Design the front plate of a small three-LED lamp. It holds three lenses in place and is the face that people see.

The plate lies in a round recess, 46.7 mm across and 1.7 mm deep, in a die-cast body. Three lenses stand on a 12 mm radius, 120 degrees apart. Each has a round front 16.8 mm across, which must show, and a flange 18.6 mm across whose front stands 0.2 mm above the recess floor. The plate must press on these flanges, not on the floor.

Three M2 countersunk screws, heads 3.8 mm, go into the body on a 20 mm radius, midway between the lenses. Nothing may stand proud of the recess. The space behind the plate should be vented to the front. It works in dry, warm air at about 65 °C. Yearly quantity: 50,000.

A flat part with only holes is a stamping. I use 1.5 mm 5052 aluminium, which fills the height from the lens flanges to the front of the recess. It is anodised for looks.

Since the flanges stand 0.2 mm above the floor, the plate stops on them and the screws clamp the lenses. The plate is 46.5 mm across, 0.1 mm clear a side.

The lens holes are 17 mm, 0.1 mm clear of each lens a side and 0.8 mm smaller than the flange a side. That leaves 3.8 mm of metal between neighbouring holes and 2.75 mm to the edge.

The screw holes are 2.2 mm with a 4.6 mm countersink. A standard M2 head is up to 1.2 mm high, with a short straight rim above its 90-degree cone. A 4.2 mm countersink would take only 1.1 mm of that, so a head could stand 0.1 mm proud of the face. At 4.6 mm the heads sink at least 0.1 mm, and 0.3 mm of straight hole is left below the cone.

Three bent slots and a 2 mm centre hole vent the space behind. The slots fit between lens holes and screws with over 2 mm of metal all round. At 1.2 mm they are narrower than the sheet is thick, so the punches must be well guided.

CAD program (FreeCAD, mm):

```python
"""Face plate."""

import FreeCAD as App
import Part
from FreeCAD import Vector

PLATE_R, PLATE_T, CENTRE_HOLE = 23.25, 1.5, 2
LENS_CIRCLE, LENS_HOLE = 12, 17
VENT_W, VENT_PATH = 1.2, [(16.8, -5.6), (13.8, -1.8), (13.8, 1.8), (16.8, 5.6)]
SCREW_CIRCLE = 20
SCREW_HOLE = 2.2
COUNTERSINK = 4.6  # sinks the head's straight rim too

DOWN = Vector(0, 0, -1)


def vent():
    slots = []
    for start, end in zip(VENT_PATH, VENT_PATH[1:]):
        a, b = Vector(*start, 0), Vector(*end, 0)
        along = (b - a).normalize() * (VENT_W / 2)
        side = Vector(-along.y, along.x, 0)
        outline = Part.Wire([
            Part.LineSegment(a + side, b + side).toShape(),
            Part.Arc(b + side, b + along, b - side).toShape(),
            Part.LineSegment(b - side, a - side).toShape(),
            Part.Arc(a - side, a - along, a + side).toShape(),
        ])
        slots.append(Part.Face(outline).extrude(DOWN * PLATE_T))
    return slots[0].multiFuse(slots[1:]).removeSplitter()


def screw_hole():
    centre = Vector(SCREW_CIRCLE, 0, 0)
    hole = Part.makeCylinder(SCREW_HOLE / 2, PLATE_T, centre, DOWN)
    # 90 degree countersink: as deep as its radius
    sink = Part.makeCone(COUNTERSINK / 2, 0, COUNTERSINK / 2, centre, DOWN)
    return hole.fuse(sink)


plate = Part.makeCylinder(PLATE_R, PLATE_T, Vector(0, 0, 0), DOWN)
plate = plate.cut(Part.makeCylinder(CENTRE_HOLE / 2, PLATE_T, Vector(0, 0, 0), DOWN))

lens_hole = Part.makeCylinder(LENS_HOLE / 2, PLATE_T, Vector(LENS_CIRCLE, 0, 0), DOWN)
for angle in (0, 120, 240):
    for tool, turn in ((lens_hole, angle + 60), (vent(), angle), (screw_hole(), angle)):
        plate = plate.cut(tool.rotated(Vector(0, 0, 0), Vector(0, 0, 1), turn))

result = plate.removeSplitter()
Part.show(result)
```
